Please design the foot that holds a half-size skull on a table, leaning back 40°. Coordinates are in millimetres: x left, y back, z up from the table.

The back of the head is close to an egg 50 wide, 47 long and 28 thick, tilted 40° back end down, centre at (0, 15, 23). Two M2.5 threaded inserts, 5 deep, face straight down in it at (±12.5, 15), z = 10, each at the bottom of a 7.3 mm round recess.

With lid off and foot on, the skull weighs 145 g, centre of mass near (1, -5, 36). It must not tip on a 15° slope, nor slide when touched. When the mouth opens, the jaw's servo swings down to 4.6 above the table near y = -22. The foot should be hard to see from the front. It is used indoors and must hold its angle for months. One a year.

On a 15° slope the centre of mass shifts 36 x tan 15° = 10 mm, so the sole must reach well ahead of it. The sole is 46 x 56 mm, with its front edge at y = -22. That gives 17 mm, and tipping at about 25°. It is 2.5 mm thick, which leaves about 2 mm under the open jaw's servo.

Two 7 mm posts enter the recesses and carry the head on their ends at z = 10, so they set the angle. A cradle around them follows the skull with a 0.3 mm gap, so it does not fight the posts. M2.5 screws come up from counterbores under the sole.

White resin matches the skull and follows its curved back without tooling. It prints sole down, which keeps the cradle and posts free of supports. A recess 26 mm across and 0.8 mm deep under the sole takes a pad of putty against sliding.

CAD program (build123d, mm):

```python
"""Stand."""

import functools
import math
from bisect import bisect
from build123d import *
from build123d import BRepBuilderAPI_MakeFace

CRANIUM = {
    "vault": (0, "egg", (0, 6, 21), (34.5, 42.5, 33), 2.2),  # back of the head
    "forehead": (6, "egg", (0, -15.5, 22), (29, 27.3, 26.5), 2.25),
    "crown": (4, "egg", (0, -3, 33), (21, 29, 21), 2.15),
    "occiput": (8, "egg", (0, 17, 3), (25, 23.5, 14), 2.2),
    "temporal lobe": (6, "egg", (18, -4, 8), (14.5, 18, 11.5), 2.3),
}
FACE = {
    "base": (4, "rib", (0, -22, 1, 6), (0, -2, 0, 5)),
    "mask": (4, "egg", (0, -31, 8), (23.5, 11, 14), 2.4),
    "temple": (-6, "egg", (32, -23.5, 2), (8.5, 6.5, 16), 2),
    "brow": (3.5, "rib", (1.5, -42.3, 19.5, 2.8), (7, -41.8, 21, 3.3), (13, -39.5, 21.5, 3), (19, -35.5, 20, 2.3)),
    "socket rim": (3, "rib", (7, -41.3, 17, 1.5), (12, -41.2, 18.2, 1.5), (18, -38.8, 17.3, 1.6), (22.6, -35.3, 14.6, 1.7), (24.8, -33.3, 10.5, 1.7),
                   (24.8, -32.8, 5, 2), (23, -34, 0, 2), (18, -37.7, -1.2, 1.5), (12, -39.6, -0.3, 1.3), (7, -40.8, 3, 1.3)),
    "upper jaw": (4, "egg", (0, -32, -10), (13.3, 11.5, 15), 2.4),
    "cheek": (3, "egg", (21.8, -32, -3), (5.3, 5.2, 5.8), 2.7),
    "cheek wing": (3, "rib", (25.2, -31, 5.5, 1.5), (25.7, -29.5, 0.5, 2.1)),
    "cheek root": (5, "rib", (9.5, -33.5, -9.5, 4.3), (15, -34.3, -4.3, 4.3), (20, -33.5, -3, 3.8)),
    "nose side": (5, "rib", (3, -40.5, 10, 2), (4, -41, 3, 2.5), (5, -40.5, -4, 3)),
    "nose bridge": (3.5, "rib", (0, -42.4, 13.5, 2.4), (0, -44.7, 9, 2.3), (0, -48, 4.6, 2.2)),
    "nose": (2.5, "egg", (0, -41, -3), (6.5, 7, 9.5), 2.2),
    "nose rim": (2, "rib", (1.2, -48.8, 4, 1.2), (3, -47.8, 3, 1.2), (4.6, -46.2, -0.5, 1.2), (5.5, -45.4, -4.5, 1.2), (5.5, -45, -8, 1.1),
                 (4.4, -45.3, -10.6, 1.1), (2.2, -45.9, -11, 1)),
    "gum": (3, "egg", (0, -34, -20), (12.3, 13.3, 9), 2.2),
    "gum front": (3, "rib", (1, -42.5, -13, 3), (1.5, -44.5, -22, 3)),
    "gum back": (3, "rib", (8, -38, -19, 3.2), (9.2, -26, -17.5, 3.5)),
    "gum line": (-1, "egg", (0, -46, -42), (60, 52, 19.2), 2),
    "palate": (-2.5, "egg", (0, -28, -24), (7.3, 15, 8), 2.3),
}
FACE_STROKES = {
    "first root": (0.75, (2, -48, -23, 1.4), (2, -46.8, -17, 1.1)),
    "second root": (0.7, (5.6, -46.5, -23, 1.2), (5, -45.5, -17.5, 1)),
    "eye tooth root": (0.95, (9, -43.8, -22.5, 1.4), (8.2, -42.8, -15, 1.3)),
    "fourth root": (0.4, (11.3, -40.5, -22, 1.2), (10.8, -40, -17.5, 1)),
    "fifth root": (0.35, (12.6, -37, -22, 1.2), (12.4, -36.5, -17.5, 1)),
    "first furrow": (-0.3, (4, -47.3, -22, 0.6), (3.6, -46.3, -17.5, 0.7)),
    "second furrow": (-0.45, (7.3, -45.3, -22, 0.7), (6.6, -44.3, -17, 0.9)),
    "gum edge": (0.35, (5.6, -46.4, -22.3, 0.9), (8.6, -44.2, -22.2, 0.9), (10.8, -41.3, -22, 0.9), (12.2, -37.5, -21.6, 0.9)),
    "spine ridge": (0.9, (0, -46.8, -12, 0.9), (0, -46.5, -15.5, 0.7)),
    "nose sill": (-0.5, (3, -45.6, -14, 1.4), (5.5, -43.6, -13.5, 1.3)),
    "cheek hollow": (-0.9, (12, -39.5, -6, 3), (13, -38, -9, 3)),
    "nose root": (-0.9, (0, -45.5, 14.8, 2), (3, -44.5, 14.8, 2)),
    "brow furrow": (-0.5, (0, -44, 26, 3), (12, -41.5, 26.5, 2.8), (21, -35, 23.5, 2.5)),
    "temporal line": (0.6, (24.5, -33, 16, 1.2), (25.5, -30, 20.5, 1.3), (27.5, -24, 25, 1.6), (30.5, -14, 30, 2.2)),
    "nose side suture": (-0.25, (2.3, -44.2, 13, 0.5), (2.5, -45.1, 10.5, 0.5), (3.5, -44.8, 6.5, 0.5)),
    "brow notch": (-0.35, (11.4, -42.6, 17.5, 0.6), (12, -43.6, 19.2, 0.6)),
    "coronal suture": (-0.35, (0, -9, 54, 1), (9.6, -10.6, 52.2, 1), (19.6, -14.3, 46.2, 1), (26.8, -19.3, 36.6, 1), (28.2, -24.5, 28, 0.9),
                       (27.7, -26, 21, 0.8), (26.1, -25.8, 16, 0.8)),
    "crown suture": (-0.3, (0, -9, 54, 1.1), (0, 7, 54.5, 1.2), (0, 22, 52.1, 1.3), (0, 38, 44.3, 1.5)),
    "ear suture": (-0.3, (27.6, -21.1, 16.4, 0.9), (32.7, -11, 19.8, 1), (34.4, 2, 20.5, 1.1), (33.7, 13, 14.5, 1.2),
                   (30.6, 17, 6, 1.2)),
    "neck knuckle": (1.6, (8, 9, -12.6, 2), (10, 14, -12.6, 2.2)),
}
HEAD_CORE, HEAD_TILT = (0, -28, 1), 14  # the skin is laid in rings about a line from the nose to the back of the head
ORBIT_AT, ORBIT_APEX, ORBIT_FRONT = (15, 8.6), (12.3, -22, 8), (-28.5, -31.5)
ORBIT_RIM = (9.3, 9.3, 8.6, 8.3, 9.3, 9.9, 9.5, 8.2, 7.6, 8.1, 9.2, 9.3)  # radius every 30 degrees, from the outer side over the top
ORBIT_WALL = [(0, 0, 1), (0.2, 0.32, 0.93), (0.4, 0.62, 0.74), (0.6, 0.85, 0.48), (0.8, 1, 0.22), (0.94, 0.985, 0.07), (1.04, 1.03, 0.004),
              (1.14, 1.14, 0)]  # share of the radius before and after sinking, share of the depth
ORBIT_ROOF = 0.7  # the roof arches up behind the rim
MASTOID_AT, MASTOID_HALF, MASTOID_PULL = (24.5, 7.5, -3.5), (5.5, 6, 6.5), (0, -2, -8)  # the knob behind the ear
LEAD_IN = 0.3
M25 = 2.5
M25_CLEAR = 2.7
M3 = 3
PAN_HEAD = {M25: (5, 2.1), M3: (5.6, 2.4)}
HEAD = Pos(0, 0, 31.5) * Rot(-40, 0, 0)
SOLE_AT, SOLE, SOLE_T, SOLE_EDGE = (0, 6), (46, 56, 16), 2.5, 1  # width, length, corners
CRADLE_AT, CRADLE, CRADLE_H, CRADLE_TAPER, CRADLE_PLAY = (0, 19), (40, 25, 12), 8, 15, 0.3
POSTS = [(12.5, 15), (-12.5, 15)]
POST_D = 7
POST_H = 10
STAND_SCREW_SUNK = 2.5
PUTTY_AT, PUTTY_D, PUTTY_T, PUTTY_ROOM = (0, -4), 22, 0.8, 2


def through(rows, t):
    """The row at t (0 to the last row's number) on a smooth curve through rows of numbers."""
    k = min(int(t), len(rows) - 2)
    t, b, c = t - k, rows[k], rows[k + 1]
    a = rows[k - 1] if k else [2 * p - q for p, q in zip(b, c)]
    d = rows[k + 2] if k + 2 < len(rows) else [2 * q - p for p, q in zip(b, c)]
    return [q + t * (r - p + t * (2 * p - 5 * q + 4 * r - s + t * (3 * (q - r) + s - p))) / 2 for p, q, r, s in zip(a, b, c, d)]


def finer(rows, steps, closed=False):
    """The same curve with so many steps from row to row."""
    if closed:
        return [through([rows[-1], *rows, *rows[:2]], 1 + k / steps) for k in range(steps * len(rows))]
    return [through(rows, k / steps) for k in range(steps * (len(rows) - 1) + 1)]


def ramp(value, start, end):
    """Rises smoothly from 0 at start to 1 at end."""
    t = min(max((value - start) / (end - start), 0), 1)
    return t * t * (3 - 2 * t)


def egg(centre, half, full):
    """How far a point lies outside an egg; with the middle and radius of a ball round it."""
    (cx, cy, cz), (a, b, c) = centre, half

    def gap(x, y, z):
        u, v, w = abs(x - cx) / a, abs(y - cy) / b, abs(z - cz) / c
        p, q, r = u ** (full - 1), v ** (full - 1), w ** (full - 1)
        size = (p * u + q * v + r * w) ** (1 / full)
        return (size - 1) * size ** (full - 1) / math.hypot(p / a, q / b, r / c)
    return gap, centre, 1.3 * max(half)


def rib(*beads, share=False):
    """The same for a round rib through beads; with share, the distance from its middle in radii."""
    beads = finer(beads, 3) if len(beads) > 2 else beads
    spans = [(*a, *(q - p for p, q in zip(a, b)), math.dist(a[:3], b[:3]) ** 2) for a, b in zip(beads, beads[1:])]

    def gap(x, y, z):
        least = math.inf
        for px, py, pz, r, dx, dy, dz, dr, square in spans:
            u, v, w = x - px, y - py, z - pz
            t = min(max((u * dx + v * dy + w * dz) / square, 0), 1)
            far = math.hypot(u - t * dx, v - t * dy, w - t * dz)
            least = min(least, far / (r + t * dr) if share else far - r - t * dr)
        return least
    middle = beads[len(beads) // 2][:3]
    return gap, middle, max(math.dist(middle, bead[:3]) + bead[3] for bead in beads)


def clay(forms, inset=0):
    """How far a point lies outside all the forms, blended; inset gives the far side of a wall."""
    forms = [(math.copysign(1, blend), 1.5 * abs(blend) or 1, *{"egg": egg, "rib": rib}[kind](*sizes)) for blend, kind, *sizes in forms.values()]

    def gap(x, y, z):
        point, total = (math.hypot(x, 0.5), y, z), math.inf  # the halves meet without a crease
        for way, width, form, middle, radius in forms:
            if math.dist(point, middle) - radius < way * total + width:
                a, b = way * total, form(*point)
                total = way * (min(a, b) - max(1 - abs(a - b) / width, 0) ** 3 * width / 6)
        return total + inset
    return gap


def surface_at(gap, start, way, far):
    """Where a line from start leaves the clay for the last time, as a distance; sought inward from far."""
    at = lambda r: gap(*(s + r * w for s, w in zip(start, way)))
    while (outer := at(far)) < 0:
        far += 2
    while (inner := at(near := far - max(0.8 * outer, 0.4))) > 0:
        far, outer = near, inner
    for _ in range(3):
        r = near + (far - near) * inner / (inner - outer)
        near, inner, far, outer = (near, inner, r, g) if (g := at(r)) > 0 else (r, g, far, outer)
    return r


def wrapped(gap, core, tilt, rings, steps):
    """Half rings of points on the clay, from its front to its back, each from the top down the left side."""
    c, s, far, out = math.cos(math.radians(tilt)), math.sin(math.radians(tilt)), [60] * (steps + 1), []
    for i in range(1, rings):
        a = math.pi * i / rings
        out.append([])
        for k in range(steps + 1):
            b = math.pi * k / steps
            x, y, z = math.sin(a) * math.sin(b), -math.cos(a), math.sin(a) * math.cos(b)
            way = (x, y * c - z * s, y * s + z * c)
            far[k] = surface_at(gap, core, way, far[k] + 3)
            out[-1].append([p + far[k] * w for p, w in zip(core, way)])
    return out


def both_sides(half_rings):
    """Whole rings, which start at the bottom."""
    return [[(-x, y, z) for x, y, z in ring[:0:-1]] + ring[:-1] for ring in half_rings]


def stroked(rings, strokes):
    """The rings, raised square to the skin along each stroke."""
    strokes = [(height, *rib(*beads, share=True)) for height, *beads in strokes.values()]
    out = [list(ring) for ring in rings]
    for i, (before, ring, after) in enumerate(zip(rings, rings[1:], rings[2:]), 1):
        for k, (x, y, z) in enumerate(ring):
            p = (abs(x), y, z)
            rise = sum(height * math.exp(-line(*p) ** 2) for height, line, middle, radius in strokes if math.dist(p, middle) < radius + 5)
            if abs(rise) > 0.001:
                u, v = ([b - a for a, b in zip(*pair)] for pair in ((before[k], after[k]), (ring[k - 1], ring[(k + 1) % len(ring)])))
                normal = [v[1] * u[2] - v[2] * u[1], v[2] * u[0] - v[0] * u[2], v[0] * u[1] - v[1] * u[0]]
                out[i][k] = [a + rise * n / math.hypot(*normal) for a, n in zip((x, y, z), normal)]
    return out


def skin(rings):
    """A smooth solid, shut at both ends: one cubic spline surface that has these closed rings as its control points."""
    mean = lambda *points: [sum(values) / len(points) for values in zip(*points)]
    net = []
    for ring in ([mean(*rings[0])] * len(rings[0]), *rings, [mean(*rings[-1])] * len(rings[0])):
        before, after = mean(ring[0], ring[0], ring[-1]), mean(ring[0], ring[0], ring[1])
        net.append([mean(before, after), after, *ring[1:], before, mean(before, after)])  # the seam closes without a crease
    flat = [[(i, k, 0) for k in range(len(net[0]) - 2)] for i in range(len(net) - 2)]
    spline = Face.make_surface_from_array_of_points(flat, min_deg=999, max_deg=999).geom_adaptor()  # a flat sheet with an even net of that size
    for i, row in enumerate(net, 1):
        for k, point in enumerate(row, 1):
            spline.SetPole(i, k, Vector(point).to_pnt())
    return Solid(Shell(Face.sew_faces([Face(BRepBuilderAPI_MakeFace(spline, 1e-7).Face())])[0]))


def sunk_orbit(point):
    """Where a point of the face goes when the eye socket is pressed in."""
    x, y, z = point
    u, w = x - ORBIT_AT[0], z - ORBIT_AT[1]
    rim = through([[r] for r in (ORBIT_RIM[-1], *ORBIT_RIM, *ORBIT_RIM[:2])], 1 + math.atan2(w, u) / math.tau % 1 * len(ORBIT_RIM))[0]
    share, stations = math.hypot(u, w) / rim, [row[0] for row in ORBIT_WALL]
    if share >= stations[-1]:
        return point
    k = bisect(stations, share) - 1
    _, wide, deep = through(ORBIT_WALL, k + (share - stations[k]) / (stations[k + 1] - stations[k]))
    roof = ORBIT_ROOF * math.sin(math.pi * max(deep, 0) ** 0.7) * ramp(w / math.hypot(u, w), 0, 1)
    way = (u * (wide / share - 1) + deep * (ORBIT_APEX[0] - ORBIT_AT[0]), deep * (ORBIT_APEX[1] - y),
           w * (wide / share - 1) + deep * (ORBIT_APEX[2] - ORBIT_AT[1]) + roof)
    return [p + ramp(y, *ORBIT_FRONT) * step for p, step in zip(point, way)]


def drawn_mastoid(point):
    """Where a point goes when the knob behind the ear is drawn out."""
    share = math.exp(-sum(((p - c) / half) ** 2 for p, c, half in zip(point, MASTOID_AT, MASTOID_HALF)) ** 1.3)
    return [p + share * step for p, step in zip(point, MASTOID_PULL)]


UP = (Align.CENTER, Align.CENTER, Align.MIN)


@functools.cache
def head():
    """The closed head's outer skin."""
    rings = wrapped(clay(CRANIUM | FACE), HEAD_CORE, HEAD_TILT, 120, 100)
    return skin(stroked(both_sides([[drawn_mastoid(sunk_orbit(p)) for p in ring] for ring in rings]), FACE_STROKES))


with BuildPart() as stand:
    with BuildSketch():
        with Locations(SOLE_AT):
            RectangleRounded(*SOLE)
    extrude(amount=SOLE_T)
    fillet(stand.edges().group_by(Axis.Z)[-1], SOLE_EDGE)
    with BuildSketch(Plane.XY.offset(SOLE_T)):
        with Locations(CRADLE_AT):
            RectangleRounded(*CRADLE)
    extrude(amount=CRADLE_H - SOLE_T, taper=CRADLE_TAPER)
    fillet(stand.edges().group_by(Axis.Z)[-1], SOLE_EDGE)
    add(Pos(0, 0, -CRADLE_PLAY) * HEAD * head(), mode=Mode.SUBTRACT)  # the back of the head lies in it
    with Locations(*POSTS):
        Cylinder(POST_D / 2, POST_H, align=UP)
    chamfer(stand.edges().group_by(Axis.Z)[-1], LEAD_IN)
    with Locations(*[Pos(post) * Rot(180, 0, 0) for post in POSTS]):
        CounterBoreHole(M25_CLEAR / 2, PAN_HEAD[M25][0] / 2 + 0.3, STAND_SCREW_SUNK)
    with Locations(PUTTY_AT):
        Cylinder(PUTTY_D / 2 + PUTTY_ROOM, PUTTY_T, align=UP, mode=Mode.SUBTRACT)

result = stand.part
```
